A patrol robot's 18.5 kg battery pack lies in a sheet-metal drawer. At the front it rests against two rubber buffers; something must keep it pressed into them from behind, and let go when the pack is changed.

Take the middle of the pack's rear lower edge as zero. The pack is 260 wide and 130 high, and its length can vary by a millimetre or two. The buffers want about 1 mm of squeeze. The drawer's floor is 3 mm aluminium with two M5 nuts, 30 to each side and 20 behind the pack. There is over 100 of free floor behind.

Hard braking in reverse throws the pack back with 18.5 x 9.81 x 0.8 = 145 N. A technician works from above with a hex key. One per robot, 40 a year.

The pack's length isn't exact, so a fixed lip would either rattle or not go in. I make an adjustable angle instead: pushed up by hand until the buffers give, then screwed down.

It is one strip of 3 mm 5052, 100 wide, laser-cut and folded once, with a 32 foot and a 28 upright. The two slots are 5.5 x 9.5, which gives 2 mm each way about the nuts. The squeezed buffers keep pushing back with what the hand put in, say 200 N, so in a hard stop the angle holds 145 + 200 = 345 N. The screws hold it by friction, and two M5 screws clamp far harder than 345 N needs.

Even if the pack bears only on the upright's top edge, 345 x 28 bends a section of 100 x 3² / 6 = 150 mm³ to 64 MPa, against a yield of 193. The foot points away from the pack, so the key reaches the screws freely. The part is small enough to tumble, which takes the sharp edges off where hands lift the battery.

CAD program (build123d, mm):

```python
"""Battery stop. Slotted, so that it can be pushed up until the pack sits in its buffers."""

import math
from build123d import *

def grid(xs, ys):
    return [(x, y) for y in ys for x in xs]


def pair(half, middle=0):
    return middle - half, middle + half


PLATE = 3
CLEAR = {2.5: 2.9, 3: 3.4, 4: 4.5, 5: 5.5, 6: 6.6, 10: 11}
BATTERY_STOP = (100, 32, 28)
BATTERY_STOP_SCREWS = grid(pair(30), [20])
Z = Vector(0, 0, 1)
CUT = Mode.SUBTRACT


def pad(size, corner, start, end, spots=((0, 0),), plane=Plane.XY, mode=Mode.ADD):
    """Rounded rectangles; a corner of half the shorter side gives a slot."""
    with BuildSketch(plane.offset(start)) as pads:
        with Locations(*spots):
            if corner >= min(size) / 2:
                SlotOverall(max(size), min(size), rotation=90 * (size[1] > size[0]))
            elif corner:
                RectangleRounded(*size, corner)
            else:
                Rectangle(*size)
    extrude(pads.sketch, end - start, mode=mode)


def window(size, corner, start, end, spots=((0, 0),), plane=Plane.XY):
    pad(size, corner, start, end, spots, plane, CUT)


def rims(corners):
    """Each edge of a flat panel: its start, direction and length, and the way from it into the panel."""
    points = [Vector(corner) for corner in corners]
    edges = list(zip(points, points[1:] + points[:1]))
    normal = sum((a.cross(b) for a, b in edges), Vector()).normalized()
    return [(a, (b - a).normalized(), (b - a).length, normal.cross(b - a).normalized()) for a, b in edges]


def meeting(panel, other):
    """The edge of a panel that another one meets: a plane with x along it and y into the panel, the edge's length,
    the stretch that they share, and the way into the other panel."""
    for start, along, length, into in rims(panel):
        for first, way, reach, onward in rims(other):
            if along.cross(way).length < 1e-6 and along.cross(first - start).length < 1e-4:
                low, high = sorted((first + way * s - start).dot(along) for s in (0, reach))
                if min(high, length) - max(low, 0) > 1:
                    return Plane(start, along, along.cross(into)), length, (max(low, 0), min(high, length)), onward
    return None


def strip(edge, low, high, depth):
    return Face(Wire.make_polygon([edge.from_local_coords(p) for p in ((low, -1), (high, -1), (high, depth), (low, depth))]))


def fold(t, inward, panels, welded_to=()):
    """Sheet of thickness t, which lies inward of the first panel. Each further panel is bent, at an inside radius
    of t, off the first earlier one that it meets. Other edges that meet are cut back to open corner seams."""
    faces = [Face(Wire.make_polygon(panel)) for panel in panels]
    normal = faces[0].normal_at()
    metal, bends = [normal * math.copysign(1, normal.dot(inward))], {}
    for child in range(1, len(panels)):
        parent = next(k for k in range(child) if meeting(panels[k], panels[child]))
        edge, _, _, onward = meeting(panels[parent], panels[child])
        turn = math.copysign(1, onward.dot(metal[parent]))
        metal.append((edge.y_dir - onward * edge.y_dir.dot(onward)).normalized() * turn)
        radius, angle = 2 * t if turn > 0 else -t, 180 - edge.y_dir.get_angle(onward)
        bends[parent, child] = radius, angle, abs(radius) * math.tan(math.radians(angle / 2))
    for k, panel in enumerate(panels):
        whole = faces[k]
        for j, other in enumerate([*panels, *(p for p in welded_to if p not in panels)]):
            if j == k or not (met := meeting(panel, other)):
                continue
            edge, length, (low, high), onward = met
            if bend := bends.get((min(j, k), max(j, k))):
                setback, relief = bend[2], max(t, 1.2 * bend[2])
                faces[k] -= strip(edge, low - relief, high + relief, setback)
                for end, way in ((low, -1), (high, 1)):
                    if whole.is_inside(edge.from_local_coords((end + way * (relief + 1), setback / 2))):
                        faces[k] -= strip(edge, end, end + way * relief, setback + t)
            elif onward.dot(metal[k]) > 0:
                setback = t / math.tan(math.radians(edge.y_dir.get_angle(onward) / 2)) + (0.2 if j < len(panels) else 0)
                faces[k] -= strip(edge, -t, length + t, setback)
    for face, way in zip(faces, metal):
        extrude(face, t, dir=way)
    for (parent, child), (radius, angle, setback) in bends.items():
        edge, _, _, onward = meeting(panels[parent], panels[child])
        spans = []
        for face, into in ((faces[parent], edge.y_dir), (faces[child], onward)):
            offsets = [Vector(v) - edge.origin for v in face.vertices()]
            spans.append([p.dot(edge.x_dir) for p in offsets if abs(p.dot(into) - setback) < 1e-4])
        a, b = (edge.from_local_coords((s, setback)) for s in (max(map(min, spans)), min(map(max, spans))))
        root = Face(Wire.make_polygon([a, b, b + metal[parent] * t, a + metal[parent] * t]))
        revolve(root, Axis(a + metal[parent] * radius, onward.cross(edge.y_dir)), angle)


def channel(t, inward, line, start, end, plane=Plane.XZ):
    """A strip with parallel bends: a line of corners on the plane, from start to end across it."""
    fold(t, inward, [[plane.from_local_coords((*p, s)) for p, s in ((a, start), (b, start), (b, end), (a, end))]
                     for a, b in zip(line, line[1:])])


width, foot, height = BATTERY_STOP
with BuildPart() as stop:
    channel(PLATE, Z, [(foot, 0), (0, 0), (0, height)], *pair(width / 2), Plane.YZ)
    window((CLEAR[5], CLEAR[5] + 4), CLEAR[5], 0, PLATE, BATTERY_STOP_SCREWS)

result = stop.part
```
